- A blade server's sliding lid stops short of the rear. This part extends it to the end of the case and comes off with it.
- Datum: middle of the blade's front edge, underside; x right, y back, z up, mm.
- Lid: 0.8 sheet, top at z 49.2, ends at y 521; skirts x ±100.7 outside, down to z 34.5. Four dimples reach down to z 47.9 at y 515, x ±26 and ±78, for 2.4 rivets.
- Case: ends at y 600; walls' outer faces x ±99.7, inner faces x ±98.7, tops at z 47.7. The rear panel's edge stands at z 48.9.
- Two guide pins, shank 2.3, at y 570, z 42, one per side; 34 N each if the blade is lifted by its lid.
- Nothing above z 50.
- 100,000 a year.

At the lid's own level, the underside would be at z 48.4 and strike the rear panel's edge at 48.9. So the tail stands one sheet higher: its top is at z 50 and its underside at 49.2, which clears the edge by 0.3.

To join the lid, a tongue steps down at 30 degrees and runs 12 mm forward beneath it. Its upper face is at z 47.9, where the four dimples rest on it. The tongue ends at x ±96, so it passes between the walls.

The skirts continue those of the lid, after a gap of 0.4, and run 0.2 outside the case's walls. Each is pierced for one pin; 34 N on a 2.3 hole in 0.8 sheet is 34 / (2.3 x 0.8) = 18 MPa.

The material is 0.8 galvanised steel, formed in a progressive die.

The model, in FreeCAD:

```python
"""Cover tail."""

import FreeCAD as App
import Part
from FreeCAD import Vector
from math import radians, tan

WIDTH, HEIGHT, LENGTH = 203, 50, 600
T = 0.8
BEND_R = 0.8
JOGGLE = 30
SIDE, TOP = WIDTH / 2 - T, HEIGHT - T
SKIRT_Z = 34.5
TAIL_Y = 521
RIVET_HOLE = 2.5
TAIL_RIVETS = [(x, TAIL_Y - 6) for x in (-78, -26, 26, 78)]
TAIL_PIN_Y = 570
PIN_Z = 42
PIN_TAIL = 2.3
DIMPLE = (5, 0.5)
RUN = 1 / tan(radians(JOGGLE))


def block(x, y, z):
    """Box between pairs of limits."""
    return Part.makeBox(x[1] - x[0], y[1] - y[0], z[1] - z[0], Vector(x[0], y[0], z[0]))


def top_edges(shape):
    """Top edges of a box that run along Y."""
    z = shape.BoundBox.ZMax - 0.01
    return [
        e for e in shape.Edges
        if e.CenterOfMass.z > z and abs(e.tangentAt(e.FirstParameter).y) > 0.99
    ]


def near(shape, *points):
    """Cross edges at the given (y, z) points."""
    return [
        min(shape.Edges, key=lambda e: e.CenterOfMass.distanceToPoint(Vector(0, y, z)))
        for y, z in points
    ]


top, tongue, front = HEIGHT - T / 2, TOP - DIMPLE[1] - 1.5 * T, TAIL_Y + 0.4

# Bent skin: top and two skirts
outside = block((-SIDE, SIDE), (front, LENGTH), (SKIRT_Z, HEIGHT))
outside = outside.makeFillet(BEND_R + T, top_edges(outside))
inside = block((-SIDE + T, SIDE - T), (front, LENGTH), (SKIRT_Z, TOP))
inside = inside.makeFillet(BEND_R, top_edges(inside))
tail = outside.cut(inside).cut(block((-97, 97), (TAIL_Y, TAIL_Y + 5), (TOP, HEIGHT)))

# Joggled tongue
low_y = front - 0.8
high_y = low_y + (top - tongue) * RUN
miter = T / 2 * tan(radians(JOGGLE / 2))
low_under, low_over = (low_y + miter, tongue - T / 2), (low_y - miter, tongue + T / 2)
high_under, high_over = (high_y + miter, TOP), (high_y - miter, HEIGHT)
profile = [
    (TAIL_Y - 12, tongue - T / 2),
    low_under,
    high_under,
    (TAIL_Y + 8, TOP),
    (TAIL_Y + 8, HEIGHT),
    high_over,
    low_over,
    (TAIL_Y - 12, tongue + T / 2),
]
outline = Part.makePolygon([Vector(-96, y, z) for y, z in profile + profile[:1]])
joggle = Part.Face(outline).extrude(Vector(2 * 96, 0, 0))
joggle = joggle.makeFillet(BEND_R, near(joggle, low_over, high_under))
joggle = joggle.makeFillet(BEND_R + T, near(joggle, low_under, high_over))
tail = tail.fuse(joggle).removeSplitter()

# Rivet and pin holes
rivets = [
    Part.makeCylinder(RIVET_HOLE / 2, 2 * T, Vector(x, y, tongue - T))
    for x, y in TAIL_RIVETS
]
pin = Part.makeCylinder(
    PIN_TAIL / 2, WIDTH, Vector(-WIDTH / 2, TAIL_PIN_Y, PIN_Z), Vector(1, 0, 0)
)

result = tail.cut(rivets + [pin])
Part.show(result)
```
